All cables and air lines of an indoor robot enter through one plate, which closes a 100 mm wide, 133 mm high opening in the base and comes off together with its wiring; the frame has six M4 threads at ±57 mm across and at −64.5, +0.5 and +65.5 mm in height from the opening's centre. It must hold a power socket (37 mm cut-out, M3 screws on a 34.93 mm square, 42.9 mm flange), an encoder socket (33.8 mm, 31.75 mm, 39.7 mm), a 15-pin D-sub (screws 33.3 mm apart), three M12 air unions and an M4 earth stud. A battery door, 98 x 64 mm with M3 screws at 88 x 48 mm, also sits on it, with a cell and board behind needing 70 x 51 mm; 500 plates a year, loaded by plugging in by hand.

A flat plate with many openings suits laser cutting. I take 3 mm DC01 steel, zinc plated so that the earth stud has a conducting face. The thickness gives the fourteen M3 threads six pitches each, so no loose nuts are needed behind the sockets and the door.

The plate is 126 x 156 mm and overlaps the opening on all sides. From the bottom up it holds:

- the earth stud, then the two round sockets side by side, 50 mm apart, with about 9 mm between their flanges;
- a row with the D-sub laid level and the three air unions in 12.2 mm holes;
- the battery window, 76 x 54 mm, which passes the 70 x 51 mm of cell and board.

The door's edge stays about 4 mm clear of the heads of the plate's own screws, so either can come off without the other.

CAD program (FreeCAD, mm):

```python
"""Connector plate, seen from outside: y is the height above the robot's foot, with the opening's centre at y = 90.5; the outer face is z = 0."""

import FreeCAD as App
import Part
from FreeCAD import Vector


def grid(xs, ys):
    return [(x, y) for y in ys for x in xs]


def either(value, middle=0):
    return (middle - value, middle + value)


CLEAR = {4: 4.5}
PANEL_HOLE = 12.2
STUD_HOLE = 4
DSUB_CUT = (11.4, 28)
DSUB_PITCH = 33.3
BACK_PLATE, BACK_PLATE_T = (63, 14, 170), 3  # half width, bottom and top
BACK_DSUB_AT, BACK_AIR_AT, EARTH_AT = (-27, 82), [(4, 82), (40, 82), (22, 82)], (0, 31)
DOOR_Z = 126
DOOR_WINDOW = (76, 54)
DOOR = (98, 64)

# Flange sockets to MIL-DTL-26482: centre, hole and screw spacing
POWER_SOCKET, ENCODER_SOCKET = ((-25, 48), 37, 34.93), ((25, 48), 33.8, 31.75)  # shells 24 and 22
SOCKETS = (POWER_SOCKET, ENCODER_SOCKET)
BACK_TAPS = grid(either(57), (26, 91, 156))
DOOR_SCREWS = grid(either(DOOR[0] / 2 - 5), either(DOOR[1] / 2 - 8, DOOR_Z))


def rounded_box(width, height, radius, at, z, depth):
    """A box centred on at in x and y, rising from z, with its upright edges rounded."""
    box = Part.makeBox(width, height, depth, Vector(at[0] - width / 2, at[1] - height / 2, z))
    return box.makeFillet(radius, [e for e in box.Edges if e.BoundBox.ZLength > depth / 2])


def drill(d, points):
    """Cutters for through holes of diameter d."""
    return [Part.makeCylinder(d / 2, BACK_PLATE_T + 2, Vector(x, y, -BACK_PLATE_T - 1)) for x, y in points]


def cutout(width, height, radius, at):
    """Cutter for a rounded rectangular opening."""
    return rounded_box(width, height, radius, at, -BACK_PLATE_T - 1, BACK_PLATE_T + 2)


# M3 threads, at their full diameter
BACK_PLATE_TAPS = [p for at, hole, screws in SOCKETS for p in grid(*[either(screws / 2, v) for v in at])]
BACK_PLATE_TAPS += [(x, BACK_DSUB_AT[1]) for x in either(DSUB_PITCH / 2, BACK_DSUB_AT[0])] + DOOR_SCREWS

half, bottom, top = BACK_PLATE
plate = rounded_box(2 * half, top - bottom, 4, (0, (bottom + top) / 2), -BACK_PLATE_T, BACK_PLATE_T)

cuts = [cutout(*DOOR_WINDOW, 3, (0, DOOR_Z))]
for at, hole, screws in SOCKETS:
    cuts += drill(hole, [at])
cuts += drill(CLEAR[4], BACK_TAPS)
cuts += drill(STUD_HOLE, [EARTH_AT])
cuts += drill(PANEL_HOLE, BACK_AIR_AT)
cuts.append(cutout(DSUB_CUT[1], DSUB_CUT[0], 2, BACK_DSUB_AT))  # lies on its side
cuts += drill(3, BACK_PLATE_TAPS)

result = plate.cut(cuts)
Part.show(result)
```
